A robotic mower cuts with loose blades that hang from a disc turning at 2,300 rpm in either direction. Each swings on a screw with a shoulder 6 mm thick and 1.5 mm long, under which a 9 mm head keeps it. The pivot lies 94 mm from the disc's axis, and the tip must sweep a 240 mm circle inside a guard wall at 123 mm radius. When it hits a stone it must fold back under the disc, which is flat from 60 to 104 mm radius. It works in wet grass and grit and is replaced by the owner. Three go into each machine, so 120,000 a year.

From the pivot to the cutting circle is 26 mm, and that sets the reach. I add 9 mm behind the pivot, for a length of 35 mm. Folded right back, the tail ends at 103 mm radius and the tip at 68 mm, so the blade lies under the disc's flat part.

Thin sheet keeps the blow small. At 0.6 mm the blade weighs about 2.5 g and carries under 1 J. It pulls on its pivot with only 15 N. In the 1.5 mm gap it has 0.9 mm of play, and a 6.2 mm hole turns freely on the shoulder.

Both long edges are ground at 20°, because the disc turns both ways. The 18 mm width leaves 5.9 mm beside the hole, bevel included.

Stainless 420 can be stamped soft and then hardened to 52 HRC, which holds an edge in wet grass.

The model, in CadQuery:

```python
"""Blade. Its origin is the pivot; both long edges cut."""

import math
import cadquery as cq

CUT_D = 240
BLADE_R = 94
BLADE_L = 35
BLADE_W = 18
BLADE_T = 0.6
BLADE_HOLE = 6.2


def tan(degrees):
    return math.tan(math.radians(degrees))


BLADE_TIP, BLADE_EDGE = CUT_D / 2 - BLADE_R, 20  # from the pivot; angle of the ground edges

w = BLADE_W / 2
blade = (
    cq.Workplane("XY")
    .moveTo(BLADE_TIP - BLADE_L / 2, 0)
    .rect(BLADE_L, BLADE_W)
    .extrude(BLADE_T)
    .edges("|Z")
    .fillet(1)
    .faces(">Z")
    .workplane(origin=(0, 0, 0))
    .hole(BLADE_HOLE)
)
ground = (
    cq.Workplane("YZ", origin=(-20, 0, 0))
    .polyline([(w, 0), (w, 2), (w - 3, 3 * tan(BLADE_EDGE))])
    .close()
    .extrude(60)
)

result = blade.cut(ground).cut(ground.mirror("XZ"))
```
